- Job: cools a drone's radio and closes the opening in the belly through which the radio is fitted.
- Datum: the middle of the opening; x across the aircraft, y aft along the airflow, z up into the body.
- Radio: 63 x 39 mm, lying on top, centred at x = 8.6. Its base has four M3 threads at ±25.8 in x and ±14 in y from its own middle.
- Frame in the belly: an opening of 97.4 x 67.4 mm with a rebate 2.5 mm deep. It has pilot holes for 2.2 mm tapping screws at x = ±43, y = ±28.
- Heat: 8 W. The radio's base must stay under 80 °C on the ground, in still air at 40 °C.
- Below the belly there is free air for at least 30 mm.
- 60 a year.

Eight watts with a rise of 40 K allow 5 K/W, and the still air on the ground is the hard case. A flat plate of this size has about 63 cm² outside, far too little, so it needs fins.

I saw it from a finned 6063-T6 extrusion: twelve fins, 1.4 mm thick and 25 mm high, under a 2.5 mm base of 96 x 66 mm. Together they have about 459 cm². Under a hot base still air moves slowly and takes only about 4 W/m²K from them, or 0.184 W/K. Black anodising adds about 7 W/m²K by radiation, but the fins face each other, so only the block's outline of 144 cm² counts: 0.101 W/K. That makes 3.5 K/W, and the base reaches about 68 °C.

The still air on the ground sets the fins' height (`SINK_FIN_H`). With fins 14 mm high, 285 cm² and an outline of 109 cm² make 5.3 K/W, and the base reaches about 82 °C, 2 K too hot. At 25 mm the fins still end within the 30 mm of free air. In flight the fins lie along the air and run much cooler.

The pitch of 8.6 mm is set by the screws. All eight holes then fall midway between fins, where the gap of 7.2 mm takes a 5.7 mm head and a driver. The base fills the rebate's depth and leaves a 0.7 mm seam, so one piece is both cooler and cover.

The model, in build123d:

```python
"""Heat sink."""

from build123d import *

SINK_HALF = (48, 33)
SINK_T = 2.5
SINK_FINS, SINK_FIN_T, SINK_FIN_H = 12, 1.4, 25  # they run with the air
RADIO_SCREW_Y = 14


def rounded_polygon(points, radius=0, grow=0):
    turn = sum(a[0] * b[1] - a[1] * b[0] for a, b in zip(points, [*points[1:], points[0]]))
    with BuildSketch() as shape:
        Polygon(*(points if turn > 0 else points[::-1]), align=None)
        if radius:
            fillet(shape.vertices(), radius)
        if grow:
            offset(amount=grow)
    return shape.face()


def rod(d, z0, z1, at=Plane.XY):
    return Solid.make_cylinder(d / 2, z1 - z0, at.offset(z0))


SINK_PITCH = (2 * SINK_HALF[0] - SINK_FIN_T) / (SINK_FINS - 1)
SINK_SCREWS = [(a * (SINK_FINS / 2 - 1) * SINK_PITCH, b * (SINK_HALF[1] - 5)) for a in (1, -1) for b in (1, -1)]
RADIO_X = SINK_PITCH
RADIO_SCREWS = [(a * 3 * SINK_PITCH, b * RADIO_SCREW_Y) for a in (1, -1) for b in (1, -1)]  # from the radio's middle; their heads lie between the fins


def sink_section():
    """Across the fins, which hang under the base."""
    middles = [SINK_PITCH * (k - (SINK_FINS - 1) / 2) for k in range(SINK_FINS)]
    comb = [corner for x in middles for a, b in [(x - SINK_FIN_T / 2, x + SINK_FIN_T / 2)] for corner in ((a, 0), (a, -SINK_FIN_H), (b, -SINK_FIN_H), (b, 0))]
    return [*comb[1:-1], (SINK_HALF[0], SINK_T), (-SINK_HALF[0], SINK_T)]


SINK_HOLES = [*((x, y, 2.5) for x, y in SINK_SCREWS), *((RADIO_X + x, y, 3.4) for x, y in RADIO_SCREWS)]

with BuildPart() as sink:
    with BuildSketch(Plane.XZ):
        add(rounded_polygon(sink_section()))
    extrude(amount=SINK_HALF[1], both=True)
    add([rod(d, 0, SINK_T, Plane((x, y, 0))) for x, y, d in SINK_HOLES], mode=Mode.SUBTRACT)

result = sink.part
```
